Each end wall of a folding crate is locked by two sliding bolts, one to the left and one to the right. Distances are from the wall's middle (x), the ground (z) and its inner face (y).

- Channel: z 179.5 to 202.2, y 2.5 to 6.6. Lips 8 wide at x 186 and 236 overhang it by 5 mm from both edges; a rib bridges it at x 265 to 268. The bolt must go in past the lips from the front.
- Inboard, wall ribs begin at x 42. An upright rib at x 77.5 stands above the channel, and can set the outer position.
- A 6 mm peg at x 67.5, z 198 moves 10 mm straight down to withdraw the bolt, and back up to extend it.
- The catch on the side wall starts at x 270.5, and that wall's face is at x 277. Engage at least 5 mm; withdraw clear.
- Load: 64 N across the tip.
- It slides unlubricated, wet or dirty. 200,000 are needed a year.

Dry sliding against a plastic wall, with a bending load at the tip, suits acetal: it is slippery and stiff. The bolt is an injection-moulded flat bar, 215 x 22 x 3.5 mm. Both faces are alike, so one shape turned over serves left and right.

- **Cam slot:** 6.25 mm wide and 37° from the peg's travel, it turns 10 mm of peg into 7.5 mm of bolt. The tip reaches x 276, engages 5.5 mm and withdraws a nominal 2 mm clear.
- **Head:** the inner end is 4 mm taller. Without this, only 0.3 mm would remain above the slot. Its step also meets the upright rib, which sets the bolt for the peg.
- **Notches:** they match the lips when the bolt lies 18 mm inward, for fitting. At full working stroke they are still 1 mm short of the lips.
- **Strength:** the 12 mm neck between notches sees at most 64 x 8 / 24.5 mm³ = 21 MPa.
- **Tip:** bevelled 0.6 mm, to ride over the catch.

The model, in CadQuery:

```python
"""Bolt. X is the distance from the wall's middle. Y is the height from the channel's middle, which lies at z 190.85
in the brief, and Z runs through the thickness from its middle. Both faces are alike, so it is turned over for the other side."""

from math import atan2, degrees, hypot
import cadquery as cq

SHORT_RIBS = (115, 186, 236)
BAND_Z = 179.5
LIP_Y, LIP_W, LIP = SHORT_RIBS[1:], 8, 5
STROKE, THROW = 10, 7.5  # of the grip, and of the bolts
CAM = atan2(STROKE, THROW)  # slope of the cam slots, 37 degrees from the grip's travel
BOLT_H, BOLT_T, BOLT_Y, BOLT_BEVEL, BOLT_HEAD = 22, 3.5, (61, 276), 0.6, 4
BOLT_IN = 18  # a bolt is laid in this far inward, where its notches pass the lips
CHANNEL = (BAND_Z, BAND_Z + BOLT_H + 0.7)
BOLT_Z = sum(CHANNEL) / 2
GRIP_W = 77
PEG_D = 6
PEG_Y = 67.5
PEG_Z = 198

# the head meets the wall's guide rib, which sets the bolt for the grip's peg
bolt = (
    cq.Workplane("XY")
    .polyline([
        (BOLT_Y[0], -BOLT_H / 2),
        (BOLT_Y[1], -BOLT_H / 2),
        (BOLT_Y[1], BOLT_H / 2),
        (GRIP_W, BOLT_H / 2),
        (GRIP_W, BOLT_H / 2 + BOLT_HEAD),
        (BOLT_Y[0], BOLT_H / 2 + BOLT_HEAD),
    ])
    .close()
    .extrude(BOLT_T / 2, both=True)
    .edges("|Z and (<X or >X or >Y)")
    .fillet(1)
)

cam_slot = (
    cq.Workplane("XY")
    .center(PEG_Y + THROW / 2, PEG_Z - STROKE / 2 - BOLT_Z)
    .slot2D(hypot(STROKE, THROW) + 1 + PEG_D + 0.25, PEG_D + 0.25, -degrees(CAM))
    .extrude(BOLT_T, both=True)
)

notches = (
    cq.Workplane("XY")
    .pushPoints([(y + BOLT_IN, side * BOLT_H / 2) for y in LIP_Y for side in (-1, 1)])
    .rect(LIP_W + 3, 2 * LIP)
    .extrude(BOLT_T, both=True)
    .edges("|Z")
    .fillet(1)
)

result = bolt.cut(cam_slot).cut(notches).edges("|Y").edges(">X").chamfer(BOLT_BEVEL)
```
